The outer ring of a ball bearing, 32 mm in diameter, stands 0.1 mm proud of the aluminium shield it is pressed into. It must not creep out, although the shaft pushes with about 100 N and the push reverses whenever the robot's wrist joint brakes. Design the piece that holds it. Taking the ring's face as datum: the shield offers four M3 threads on a 39 mm circle. The shaft has a 23.2 mm shoulder here, and 3.5 mm out its magnet drum begins to turn. The motor can around it has a 60 mm bore. Only the outermost 2 mm of the bearing may be touched. Each robot has three such joints, which makes 300 a year.

The room is 3.5 mm deep with a drum turning behind it, so the piece is a flat ring and the screw heads have to vanish in it. At 2.5 mm thick it leaves 1 mm to the drum. The countersinks for M3 go 1.7 mm deep and leave 0.8 mm under the heads.

The bore is 28 mm: it covers exactly the outer 2 mm of the bearing and clears the shaft's shoulder by 2.4 mm. Outside, 50 mm leaves 5.5 mm beyond the screw circle and fits freely in the can.

Because the bearing stands proud, the ring touches it before it touches the shield, and the screws keep it pressed. Four M3 screws are far stronger than 100 N asks; four spread the pressure evenly. It is laser-cut from 5052 sheet, then drilled and countersunk. Nothing has to be turned, as the screws centre it well enough.

The part in CadQuery (millimetres):

```python
"""Small bearing clamp."""

import cadquery as cq

CLAMP_T = 2.5
CLAMP_RIM = 5.5
bearing = (20, 32, 7)
clamp_pcd = 39
CLEAR = {2.5: 2.9, 3: 3.4, 4: 4.5, 5: 5.5, 6: 6.6, 8: 9, 10: 11}

m = 3
sink = 2.24 * m  # countersink for ISO 10642

result = (
    cq.Workplane("XY")
    .circle(clamp_pcd / 2 + CLAMP_RIM)
    .circle(bearing[1] / 2 - 2)
    .extrude(CLAMP_T)
    .faces(">Z")
    .workplane(origin=(0, 0, CLAMP_T))
    .polarArray(clamp_pcd / 2, 45, 360, 4)
    .cskHole(CLEAR[m], sink, 90)
)
```
